Two thin motor cables cross from a robot's forearm to its wrist, where they need a fixed point above the motor that they feed.

Measure from the middle of two M5 threads, 28 mm apart and 11 deep, in an upright flat on the wrist's side.

- Cable clip: bought, with a foot 38 × 14 mm and two M4 × 16 screws, 28 mm apart, through 11 mm of plastic. It sits on top of a level surface 146 mm up, its centre 28 mm inward from the flat, with its screws in line across the wrist.
- Motor: 80 mm square, its side 46 mm inward from the flat, its top 120 mm up.
- The wrist tilts against the forearm in every cycle; a caught cable may pull 100 N.
- 400 a year.

An L reaches both places: a tall leg flat against the wrist's side, and a shelf bent inward over the motor. The shelf is 50 mm deep, which holds the clip's 38 mm foot clear of the bend. Its underside is 141 mm up, 21 mm above the motor.

The strip is 50 mm wide, laser-cut from 5 mm S355. A caught cable pulls 100 N at about 160 mm, so 16 N m reach the screws. Between the two 5.5 mm holes and the edges 39 mm remain, which makes 98 MPa. The leg will spring a little, but it won't bend for good.

The clip's M4 screws reach 5 mm below its foot, so the shelf is tapped right through and needs no nuts over the motor. Two more 5.5 mm holes lie in the leg, 95 mm up.

The model, in CadQuery:

```python
"""Wrist bracket.

The origin lies on the wrist's flat, midway between the two M5 threads. Up is -Y, and inward, over the motor, is -Z.
"""

import cadquery as cq

TAPPED_D = 4
CLEAR = {3: 3.4, 4: 4.5, 5: 5.5, 6: 6.6, 8: 9, 10: 11, 12: 13.5}

CLIP_SCREWS = [(0, -14), (0, 14)]
WRIST_BRACKET_SCREWS = [(-14, 0), (14, 0)]
BRACKET_T = 5
BEND_RADIUS = 1.5 * BRACKET_T
WRIST_BRACKET_WIDTH, WRIST_BRACKET_PATH = 50, [(13, 0), (-141, 0), (-141, -50)]

(end_y, _), (bend_y, bend_z), (_, foot_z) = WRIST_BRACKET_PATH
outer_y, outer_z = bend_y - BRACKET_T, bend_z + BRACKET_T
WRIST_CLIP = (0, outer_y, -28)

# The bent sheet
bracket = (
    cq.Workplane("YZ")
    .polyline([*WRIST_BRACKET_PATH, (outer_y, foot_z), (outer_y, outer_z), (end_y, outer_z)])
    .close()
    .extrude(WRIST_BRACKET_WIDTH / 2, both=True)
    .edges("|X")
    .edges(cq.selectors.NearestToPointSelector((0, bend_y, bend_z)))
    .fillet(BEND_RADIUS)
    .edges("|X")
    .edges(cq.selectors.NearestToPointSelector((0, outer_y, outer_z)))
    .fillet(BEND_RADIUS + BRACKET_T)
)

# Clearance holes in the long leg, clip threads in the short one
bracket = (
    bracket.copyWorkplane(cq.Workplane("XY", origin=(0, 0, outer_z)))
    .pushPoints([*WRIST_BRACKET_SCREWS, (-12, -95), (12, -95)])
    .hole(CLEAR[5], BRACKET_T)
    .copyWorkplane(cq.Workplane("XZ", origin=WRIST_CLIP))
    .pushPoints(CLIP_SCREWS)
    .hole(TAPPED_D, BRACKET_T)
)

result = bracket
```
